Behind the frame of a powered ankle sits a removable battery module, and its connector passes through a window in the frame. A seal must run round that window and keep rain and short submersion out when the module is screwed flat against the frame. The frame has a groove for it, 2 mm wide and 1 mm deep, whose centreline is a rectangle of 40 x 74.4 mm with corners of 3.5 mm radius.

The module's face is flat nylon and covers the groove, but for two screw recesses that just touch its inner edge at the top. Only three small screws hold the module, so the seal may not push it off. It is removed now and then for service, and the seal should stay with the frame. Yearly need: 200.

Three small screws on a nylon face can't press hard, so the seal has to be soft. Closed-cell foam takes little force and soaks up no water. A flat ring can be laser cut from sheet, with no tool to pay for.

The ring is 1.5 mm thick in a groove 1 mm deep, so closing the module squeezes it by a third. That leaves 0.5 mm of travel to take up unevenness in the printed face, while the frame and module still meet solidly.

It is 1.8 mm wide, 0.1 mm clear of each side of the groove, so it drops in without stretching and has a little room to spread. Outside it measures 41.8 x 76.2 mm, and its corners follow the groove's. Adhesive on the groove's floor keeps it on the frame when the module comes off.

The part in CadQuery (millimetres):

```python
"""Back gasket, drawn flat: x runs across the frame, and y is the height above the floor under the foot."""

import cadquery as cq

BACK_GROOVE, BACK_GROOVE_W = (20, 61.5, 135.9, 3.5), 2  # for the gasket between frame and battery: half width, foot, top, corner
GASKET = 1.5


def back_groove(out):
    half, foot, top, corner = BACK_GROOVE
    return (
        cq.Workplane("XY", origin=(0, (foot + top) / 2, 0))
        .rect(2 * (half + out), top - foot + 2 * out)
        .extrude(GASKET)
        .edges("|Z")
        .fillet(corner + out)
    )


gasket = back_groove(BACK_GROOVE_W / 2 - 0.1).cut(back_groove(0.1 - BACK_GROOVE_W / 2))

result = gasket
```
